At the end of a rover's arm, this part carries a gripper's servo and links, with 55 g in the jaws and pushes of 5 N when their tips, up to 132 mm ahead of the wrist pivot, touch the floor. From that pivot (x rearward, z up), it meets the wrist's face at x = -31, which has a slot 12.4 mm wide and 2.4 deep at z = -3.2 to 1.2 and two screw holes at y = ±6, z = 5. A micro servo, case 22.8 x 12.2 mm and 32 over its 2.5 mm lugs, points its shaft down at (-55, -10.5), its lugs resting at z = -1; a mating gear turns at (-55, 10.5) and two links at (-70, ±5), all between z = -13.5 and -9.5, on M3 screws from below. Make 30 a year, for dry use.

All pivots point downward from one level, so the base is a flat plate above the links, with an upright block at its rear for the wrist. In PLA, printed with the plate level, it bends along its layers. A 5 N push at the tips gives under 2 MPa beside the servo's opening.

The servo drops in from above. Its lugs lie in a 2.5 mm recess, flush with the top, and 8 mm of plate remains under them for the screws. At y = 8.8, though, the servo's screw hole runs 1.2 mm past the top of the mating gear's pilot hole and breaks into it. A 2 x 7 screw from above ends at z = -5.5, and an M3 x 8 from below, with its head at z = -13.7, ends at -5.7. That leaves 0.2 mm between their tips, so neither screw may be longer.

The plate ends at z = -9, which leaves 0.5 mm over the links. The mating gear turns on a 6.6 mm boss that reaches 2.5 mm down into it, so its pivot doesn't rest on a screw thread alone. The link pivots are 2.5 mm pilot holes for thread-forming screws.

A 12 mm key on the block enters the wrist's slot and shares the weight with two screws, which pull the joint tight. Their heads are sunk, and two small ribs brace the block on the plate.

The model, in CadQuery:

```python
"""Gripper base."""

import cadquery as cq

SEAM = 0.2
SLIP = 0.3
M3_CLEAR = 3.4
PILOT = 2.4
WRIST_FACE = -31
MICRO = dict(case=(-6, 16.8, 12.2, -21, 4), lugs=(-10.6, 21.4), holes=(-8.5, 19.3), rows=(0,), hole=2.4, boss=(11.6, 7), spline=(4.8, 10), screw=2.5, horn=(7, 9.4, 10.9, 11.5, 3.2))  # MG90S
LUG_T = 2.5
PLATE_Z = (-9, -1)
LINK_Z = (-13.5, -9.5)
GEAR_M, GEAR_TEETH, GEAR_X, GUIDE_AT = 1.5, 14, -55, (-70, 5)
GEAR_Y = GEAR_M * GEAR_TEETH / 2
PLATE = [(-31, 14), (-42, 14), (-47, 22), (-63, 22), (-75, 10)]
BLOCK_X, BLOCK_TOP, BLOCK_SCREWS = -42, 13, (6, 5)
PLATE_TOP = PLATE_Z[1] + LUG_T  # the servo's lugs lie sunk in it


def block(xs, ys, zs):
    size = [b - a for a, b in (xs, ys, zs)]
    return cq.Workplane(origin=(xs[0], ys[0], zs[0])).box(*size, centered=False)


def round_z(at, d, zs):
    return cq.Workplane(origin=(*at, zs[0])).circle(d / 2).extrude(zs[1] - zs[0])


(x0, x1, width, _, _), (screw_y, screw_z) = MICRO["case"], BLOCK_SCREWS

base = (
    cq.Workplane(origin=(0, 0, PLATE_Z[0]))
    .polyline([*PLATE, *[(x, -y) for x, y in PLATE[::-1]]])
    .close()
    .extrude(PLATE_TOP - PLATE_Z[0])
    .edges("|Z")
    .filter(lambda e: e.Center().x < -60)
    .fillet(10)
    .faces(">Z")
    .edges()
    .filter(lambda e: e.Center().x < -48)
    .chamfer(1)
)
base = base.union(
    cq.Workplane("YZ", origin=(BLOCK_X, 0, 0))
    .polyline([(-14, PLATE_Z[0]), (14, PLATE_Z[0]), (14, BLOCK_TOP - 4), (10, BLOCK_TOP), (-10, BLOCK_TOP), (-14, BLOCK_TOP - 4)])
    .close()
    .extrude(WRIST_FACE - BLOCK_X)
)
for y in (-11, 14):
    base = base.union(
        cq.Workplane("XZ", origin=(0, y, 0))
        .polyline([(BLOCK_X, PLATE_TOP), (BLOCK_X - 6, PLATE_TOP), (BLOCK_X, BLOCK_TOP - 4)])
        .close()
        .extrude(3)
    )
base = (
    base.copyWorkplane(cq.Workplane("ZY", origin=(BLOCK_X, 0, 0)))
    .pushPoints([(screw_z, -screw_y), (screw_z, screw_y)])
    .cboreHole(M3_CLEAR, 6.4, WRIST_FACE - 5 - BLOCK_X)
    .copyWorkplane(cq.Workplane(origin=(0, 0, PLATE_TOP)))
    .pushPoints([(GUIDE_AT[0], -GUIDE_AT[1]), GUIDE_AT])
    .hole(PILOT + 0.1)
)
base = base.union(block((WRIST_FACE, WRIST_FACE + 2), (-6, 6), (-3, 1)))

# MG90S micro servo, head down
sides = (GEAR_X - width / 2 - SEAM, GEAR_X + width / 2 + SEAM)
base = base.cut(block(sides, (x0 - GEAR_Y - SEAM, x1 - GEAR_Y + SEAM), PLATE_Z))
base = base.cut(block(sides, (-PLATE[2][1], MICRO["lugs"][1] - GEAR_Y + SLIP), (PLATE_Z[1], PLATE_TOP)))
for hole in MICRO["holes"]:
    base = base.cut(round_z((GEAR_X, hole - GEAR_Y), 1.6, (PLATE_Z[1] - 5.2, PLATE_Z[1])))
base = base.union(round_z((GEAR_X, GEAR_Y), 6.6, (LINK_Z[1] - 2.5, PLATE_Z[0])))
base = base.cut(round_z((GEAR_X, GEAR_Y), PILOT + 0.1, (LINK_Z[0], PLATE_Z[0] + 4)))

result = base
```
